- Carries the crank wheel of one wing of a flapping robot. One of the two also takes the drive gear. Both should be the same piece.
- Distances run aft from the wheel's front face, in mm.
- Wheel: 10 mm bore, 0 to 11.5, with a 3 mm cross pin at 8, square to the crank's throw. It must not work loose.
- Front bearing: 12 bore, 11.5 to 17.5. It locates the shaft lengthwise.
- Gear hub: 12 bore, 19 to 37, with a 3 mm cross pin at 25.5.
- Rear bearing: 12 bore, 39.1 to 44.1. The shaft floats here, but neither bearing may walk out of its plate.
- A rod pulls with up to 617 N, 4 ahead of the datum, reversing at up to 5.5 turns a second. Torque peaks at 7 N m.
- Ten a year. Every gram flies.

The rod's pull overhangs the front bearing, so bending governs. At the shoulder behind the wheel the moment is 617 × 15.5 mm = 9.6 N m. On a 10 mm seat with a 5 mm core this is about 100 MPa, reversing each turn, which quenched and tempered 42CrMo4 bears.

The shaft is turned, with seat and journals in one chucking so that they run true. The wheel seat is 10.04 mm for a firm press, because the force reverses. Behind it, 12 mm runs to the end, 47 mm from the front. An 8 mm bore from the rear, 30 mm deep, takes out weight. At the front circlip groove this leaves 11.5 over 8 mm, which sees 420 N × 24 mm = 10.1 N m, or about 88 MPa before the notch is counted. The rest keeps a 5 mm hole.

Both 3 mm cross holes lie square to the throw, on the neutral axis of the rod's pull. A circlip groove behind the front bearing locates the shaft against the wheel. A second one, 0.3 mm behind the rear bearing, keeps both bearings in their plates.

CAD program (build123d, mm):

```python
"""Crankshaft."""

from math import radians, tan
from build123d import *

CHAMFER = 0.3
CRANK_BEARING, END_BEARING = (12, 24, 6, 26.5, 1.5), (12, 21, 5, 23, 1.1)
CRANK_PRESS = 0.04
SPRING_PIN = (3, 1.8, 16)  # ISO 8752: outside, bore, length
MAIN_Y = -52
GEAR_Y = -25
THICK = 3
MAIN_FRONT = MAIN_Y - THICK
WHEEL_Y = -63
WHEEL_T = 5
WHEEL_BORE = 10
LAND_D = 14.5
WHEEL_HUB, WHEEL_PIN_AT = MAIN_FRONT - CRANK_BEARING[4] - WHEEL_Y, 3
PIN_PLAY = 0.15
CIRCLIP, CIRCLIP_GROOVE, CIRCLIP_FLOAT, CIRCLIP_EDGE = (11.5, 15.4, 1), 1.1, 0.3, 1.5  # DIN 471 for a shaft of 12
CRANK_GEAR_Y, GEAR_PIN_AT, CRANK_BORE, CRANK_CORE = -49, 6.5, (8, 30), 5
UP = (Align.CENTER, Align.CENTER, Align.MIN)
CRANKSHAFT_Y = WHEEL_Y - WHEEL_T
CIRCLIPS_Y = [MAIN_FRONT - CRANK_BEARING[4] + CRANK_BEARING[2] + PIN_PLAY, GEAR_Y + END_BEARING[4] + CIRCLIP_FLOAT]
CRANKSHAFT = [(WHEEL_BORE + CRANK_PRESS, WHEEL_T + WHEEL_HUB), (CRANK_BEARING[0], CIRCLIPS_Y[1] + CIRCLIP_GROOVE + CIRCLIP_EDGE - WHEEL_Y - WHEEL_HUB)]
CROSS_HOLES = [Pos(0, 0, z) * Rot(90, 0, 0) for z in (WHEEL_T + WHEEL_PIN_AT, CRANK_GEAR_Y + GEAR_PIN_AT - CRANKSHAFT_Y)]


def length_of(steps):
    return sum(length for _, length in steps)


def contour(steps):
    """The (radius, z) corners of a stepped shaft with chamfered ends."""
    points, z = [], 0
    for d, length in steps:
        points += [(d / 2, z), (d / 2, z + length)]
        z += length
    first, last = points[0][0], points[-1][0]
    return [(first - CHAMFER, 0), (first, CHAMFER), *points[1:-1], (last, z - CHAMFER), (last - CHAMFER, z)]


def shaft(steps):
    with BuildPart() as part:
        with BuildSketch(Plane.XZ):
            Polygon((0, 0), *contour(steps), (0, length_of(steps)), align=None)
        revolve(axis=Axis.Z)
    return part.part


def tube(outside, bore, length):
    with BuildPart() as part:
        Cylinder(outside / 2, length, align=UP)
        if bore:
            Hole(bore / 2)
    return part.part


def drilled(d, depth):
    """A blind hole down from z = 0, with the drill's point."""
    with BuildPart() as part:
        with BuildSketch(Plane.XZ):
            Polygon((0, 0), (d / 2, 0), (d / 2, -depth), (0, -depth - d / 2 * tan(radians(20))), align=None)
        revolve(axis=Axis.Z)
    return part.part


# The cross holes lie square to the throw, on the neutral axis of the rod's pull
with BuildPart() as part:
    add(shaft(CRANKSHAFT))
    for y in CIRCLIPS_Y:
        add(Pos(0, 0, y - CRANKSHAFT_Y) * tube(LAND_D, CIRCLIP[0], CIRCLIP_GROOVE), mode=Mode.SUBTRACT)
    add(Pos(0, 0, length_of(CRANKSHAFT)) * drilled(*CRANK_BORE), mode=Mode.SUBTRACT)
    Hole(CRANK_CORE / 2)
    with Locations(*CROSS_HOLES):
        Hole(SPRING_PIN[0] / 2)

result = part.part
```
